Each live pole of a 16/20 A cable connector needs one contact that grips the plug's pin in front and clamps the cable's wire behind. Datum: the rear face of its locating collar, z forward.
- Pin: 5 mm diameter, entering from the front; its tip may reach z 7.
- Front end at z 26.4, so that earth connects first.
- Carrier: bore 8.2 mm at the front, 8.7 at the collar; the collar has 2.2 mm of axial room, up to 12 mm diameter.
- Cover: 9.3 mm hole behind the collar, closed in to z −19.6, with a slot on one side for screw heads.
- Spring: strip 0.3 thick and 4 wide, its front edge 1.5 mm behind the front end, flush with the outside.
- Conductors 1.5 to 4 mm², held by two M3.5 × 6 screws.
- 20 A at under 2 A/mm²; damp air.
- 100,000 a year. The lathe has no driven tools.

Free-cutting brass C360 turns and taps cleanly and carries the current; nickel plating protects it from damp. The lathe makes the round shape. Slits, cross holes and threads follow in separate set-ups.

Two crossing slots, 0.8 wide and 17.5 long, make four tines. Their bore is 4.8 mm over the last 2.5 mm, so a 5 mm pin spreads each by 0.1. Behind that it opens to 5.2, and only the front land rubs.

The least section lies under the spring's groove: π(3.45² − 2.6²) less four slits is 13.4 mm², which gives 1.5 A/mm² at 20 A.

The collar is 11 mm across and 2 thick, leaving 0.2 mm of axial float. The terminal behind is 9 mm across and 17.5 long, with a 3.6 mm wire bore 14 deep. Each screw presses the wire on a flat cut in the far side of that bore, and has only about 3 mm of thread.

The part in build123d (millimetres):

```python
"""Line sleeve."""

from math import radians, tan
from build123d import *

WALL = 2.5
LINE_PIN = 5
EARTH_PIN = 7
PIN_ROOM = 39.5
SETBACK = {LINE_PIN: 20, EARTH_PIN: 12}  # from the connector's front rim back to each contact's front end: earth makes first
MOUTH = 49
TINE_WALL, GRIP_UNDER, DRILL_UNDER, RELIEF_OVER, LAND_L = 1.25, 0.2, 0.4, 0.2, 2.5
SLIT_W, SLIT_L = 0.8, {LINE_PIN: 17.5, EARTH_PIN: 20}
COLLAR_D, COLLAR_T, FLOAT = {LINE_PIN: 11, EARTH_PIN: 12}, 2, 0.1
TERMINAL_D, TERMINAL_L, WIRE_BORE, WIRE_DEPTH = 9, 17.5, 3.6, 14
TAP_END = -0.9
TERMINAL_M = 3.5
TERMINAL_PITCH = 0.6
TERMINAL_SCREWS = (-6.5, -13.5)
TAP_DRILL = TERMINAL_M - TERMINAL_PITCH
CLIP_T = 0.3
CLIP_W = 4
CLIP_BACK = 1.5
SLEEVE_Z = WALL + FLOAT


def turned(points, mode=Mode.ADD, arc=360, start=0):
    """Revolves an outline of (radius, z) about z."""
    with BuildSketch(Plane.XZ.rotated((0, 0, start))) as outline:
        Polygon(*points, align=None)
    revolve(outline.sketch, Axis.Z, arc, mode=mode)


def sleeve_r(pin):
    return pin / 2 + TINE_WALL


def sleeve_l(pin):
    return MOUTH - SETBACK[pin] - SLEEVE_Z


pin = LINE_PIN

r, top, collar_r, terminal_r = sleeve_r(pin), sleeve_l(pin), COLLAR_D[pin] / 2, TERMINAL_D / 2
grip_r, relief_r, bottom = (pin - GRIP_UNDER) / 2, (pin + RELIEF_OVER) / 2, MOUTH - PIN_ROOM - SLEEVE_Z
drill_r, wire_r, wire_end, tip = (pin - DRILL_UNDER) / 2, WIRE_BORE / 2, WIRE_DEPTH - TERMINAL_L, tan(radians(20))
with BuildPart() as part:
    turned([(0, wire_end + wire_r * tip), (wire_r, wire_end), (wire_r, 0.4 - TERMINAL_L), (wire_r + 0.4, -TERMINAL_L),
            (terminal_r - 0.4, -TERMINAL_L), (terminal_r, 0.4 - TERMINAL_L), (terminal_r, 0), (collar_r, 0), (collar_r, COLLAR_T),
            (r, COLLAR_T), (r, top - 0.4), (r - 0.4, top), (grip_r + 0.5, top), (grip_r, top - 0.5), (grip_r, top - LAND_L),
            (relief_r, top - LAND_L - 1), (relief_r, bottom), (drill_r, bottom), (drill_r, bottom - 0.5), (0, bottom - 0.5 - drill_r * tip)])
    front, back = top - CLIP_BACK + FLOAT, top - CLIP_BACK - CLIP_W - FLOAT
    turned([(r - CLIP_T, back), (r, back), (r, front), (r - CLIP_T, front)], Mode.SUBTRACT)
    with BuildSketch(Plane.XY.offset(top)):
        for angle in (0, 90):
            Rectangle(3 * r, SLIT_W, angle)
    extrude(amount=-SLIT_L[pin], mode=Mode.SUBTRACT)
    for d, floor in (TAP_DRILL, -wire_r), (TERMINAL_M, TAP_END):  # a flat anvil lies under each screw
        with BuildSketch(Plane.YZ.offset(floor)):
            with Locations(*((0, z) for z in TERMINAL_SCREWS)):
                Circle(d / 2)
        extrude(amount=TERMINAL_D, mode=Mode.SUBTRACT)

result = part.part
```
